Two upright members, 115 mm apart, carry the trunk of a show figure; six are needed a year. Positions are (y, z) in mm: y backwards from the trunk's middle, z up from the table under it.

Each joins a seat channel by M4 screws at (-6, 22) and (34, 22), and a neck deck at (-44, 322) and (40, 322). A 12.7 mm hip shaft passes at (-31, 54), its clamp held by M4 at (-38, 38) and (-24, 38). A 17.46 mm shoulder shaft passes at (-4, 318), its clamp held at (-11, 334) and (3, 334). Two blocks that carry an electronics tray take M4 at (7, 186) and (7, 287). The tray fills everything behind y 25 from z 150 to 296, and an audio player everything ahead of y -34 from z 167 to 208. A pull on an arm can load the shoulder shaft with 480 N fore and aft.

All the joints lie in one plane, so a flat plate serves, and the same piece fits left and right. It is laser-cut from 3.04 mm 5052 aluminium.

The outline is wide where seat and deck are screwed on. Between them it narrows to 47 mm, from y -27 to 20, which leaves 7 mm to the player and 5 mm to the tray. The shaft holes are 0.5 mm oversize, because the clamps locate the shafts; the M4 holes are 4.5 mm.

The narrow part has no window. At its foot, 480 N × 168 mm gives 72 MPa. A 27 × 60 mm window above that would save only 13 g, and its two 10 mm straps, 37 mm apart between centres, would see about 177 MPa in a simple beam sum. The moment at mid-window, 480 N × 82 mm, would stretch one and press the other with 35 MPa, and half the pull on each, 240 N × 30 mm, would bend it with 142 MPa. 5052-H32 typically yields at 193, but only about 160 is guaranteed, so with a window, sheet near the minimum would yield at the full pull. The solid strip sees no more than the 72 MPa, under half of what is guaranteed, which a pull test can confirm.

The model, in OpenSCAD:

```openscad
// Frame side, lying flat: the brief's y runs along the model's x, the brief's z along its y, and the thickness up its z.

$fn = 96;

FLOOR = 3;
PLATE = 3.04;
M4_CLEAR = 4.5;
SHOULDER = [190, -4, 318];
HIP = [131, -31, 54];
PELVIS_Z = PLATE;
FLANGE_HOLE = 16;
SEAT_Z = PELVIS_Z + FLOOR;
SEAT_SCREWS = [-6, 34];
DECK_Z = 338;
DECK_Y = [-58, 54];
DECK_TAB = 28;
DECK_SCREWS = [DECK_Y[0] + DECK_TAB / 2, DECK_Y[1] - DECK_TAB / 2];
SIDE_OUTLINE = [[-50, 12], [50, 12], [50, 34], [20, 70], [20, 304], [54, 310], [54, 342], [-58, 342], [-58, 306], [-27, 270], [-27, 150], [-50, 90]];
SHAFT_D = 12.7;
SHOULDER_SHAFT_D = 17.462;
CLAMP_HOLES = [[-16, -7], [-16, 7]];
TRAY_Y = 25;
BRACE_HOLE = 18;
BRACE_Z = [186, 287];
eps = 0.1;

module holes(spots, d) {
    for (p = spots)
        translate([p[0], p[1], -eps])
            cylinder(d = d, h = PLATE + 2 * eps);
}

// A polygon with round corners.
module outline(points, r) {
    offset(r = -r) offset(delta = r)
        offset(r = r) offset(delta = -r)
            polygon(points);
}

SIDE_HOLES = concat(
    [for (y = SEAT_SCREWS) [y, SEAT_Z + FLANGE_HOLE]],
    [for (y = DECK_SCREWS) [y, DECK_Z - FLANGE_HOLE]],
    [for (c = CLAMP_HOLES) [HIP[1] + c[1], HIP[2] + c[0]]],
    [for (c = CLAMP_HOLES) [SHOULDER[1] + c[1], SHOULDER[2] - c[0]]],
    [for (z = BRACE_Z) [TRAY_Y - BRACE_HOLE, z]]
);

difference() {
    linear_extrude(height = PLATE)
        outline(SIDE_OUTLINE, 4);
    holes(SIDE_HOLES, M4_CLEAR);
    holes([[HIP[1], HIP[2]]], SHAFT_D + 0.5);
    holes([[SHOULDER[1], SHOULDER[2]]], SHOULDER_SHAFT_D + 0.5);
}
```
